- Carries one of the two ball slides of a controller drawer, off a steel deck. One is needed on each side, 400 a year in all.
- Datum: drawer centreline x 0, deck top z 0, first deck thread y 0.
- Deck threads: M5 at x 112, y 0, 300 and 600.
- The slide's mounting face stands at x 135.3, with M4 threads at z 52 and the same three y. The slide is 45 mm high.
- Load: 90 N down per slide, 315 mm in front of the first thread when the drawer is out.
- Room: a cable chain's foot reaches x 88, the drawer's floor is at z 100, and y is free from −53, just behind the shut drawer's front wall, to 667.

An angle bent from 3 mm DC01 joins the two faces with one bend. Its foot lies on the deck from x 100, clear of the chain, and its upright ends level with the top of the slide, 74.5 mm up.

The open drawer tips the slide with 90 x 0.315 = 28 N m about the front screw. Held at the rear screw, 600 mm back, that is only 47 N of lift, so three screws in each leg are ample.

The length is 680 mm, with the holes 40, 340 and 640 from one end. The pattern is symmetrical, so the same piece turned end for end serves the other side, and the shop cuts one part instead of a handed pair. Holes are 5.5 mm in the foot and 4.5 mm in the upright.

The part in CadQuery (millimetres):

```python
"""Slide bracket."""

import cadquery as cq

CLEAR = {3: 3.4, 4: 4.5, 5: 5.5, 6: 6.6, 8: 9, 10: 11, 12: 13.5}
BEAM_H = 100
BAR_H = 20
SPINE_T = 5
DECK_T = 5
BAR_TOP = BEAM_H + BAR_H
SPINE_TOP = BAR_TOP + SPINE_T
DECK_TOP = SPINE_TOP + DECK_T
SHEET = 2
DRAWER_HALF = 150
SLIDE_H = 45
SLIDE_T = 12.7
SLIDE_Z = 182
SLIDE_SCREWS, BRACKET_L, BRACKET_T, BRACKET_SCREW_X = (40, 340, 640), 680, 3, 112

SLIDE_X = DRAWER_HALF - SHEET - SLIDE_T  # the brackets' outer faces


def make_slide_bracket():
    """The right-hand one; the left-hand one is the same piece turned about. Here the deck's top is z 130, and y 0 is the front end, 40 before the first deck thread."""
    left = BRACKET_SCREW_X - 12
    top = SLIDE_Z + SLIDE_H / 2
    bend = 2 * BRACKET_T  # outside radius; the inside radius is BRACKET_T

    bracket = (
        cq.Workplane("XZ")
        .moveTo(left, DECK_TOP)
        .lineTo(SLIDE_X - bend, DECK_TOP)
        .tangentArcPoint((SLIDE_X, DECK_TOP + bend), relative=False)
        .lineTo(SLIDE_X, top)
        .lineTo(SLIDE_X - BRACKET_T, top)
        .lineTo(SLIDE_X - BRACKET_T, DECK_TOP + bend)
        .tangentArcPoint((SLIDE_X - bend, DECK_TOP + BRACKET_T), relative=False)
        .lineTo(left, DECK_TOP + BRACKET_T)
        .close()
        .extrude(-BRACKET_L)
    )
    deck_holes = (
        cq.Workplane("XY", origin=(0, 0, DECK_TOP))
        .pushPoints([(BRACKET_SCREW_X, y) for y in SLIDE_SCREWS])
        .circle(CLEAR[5] / 2)
        .extrude(BRACKET_T)
    )
    slide_holes = (
        cq.Workplane("YZ", origin=(SLIDE_X, 0, 0))
        .pushPoints([(y, SLIDE_Z) for y in SLIDE_SCREWS])
        .circle(CLEAR[4] / 2)
        .extrude(-BRACKET_T)
    )
    return bracket.cut(deck_holes).cut(slide_holes)


result = make_slide_bracket()
```
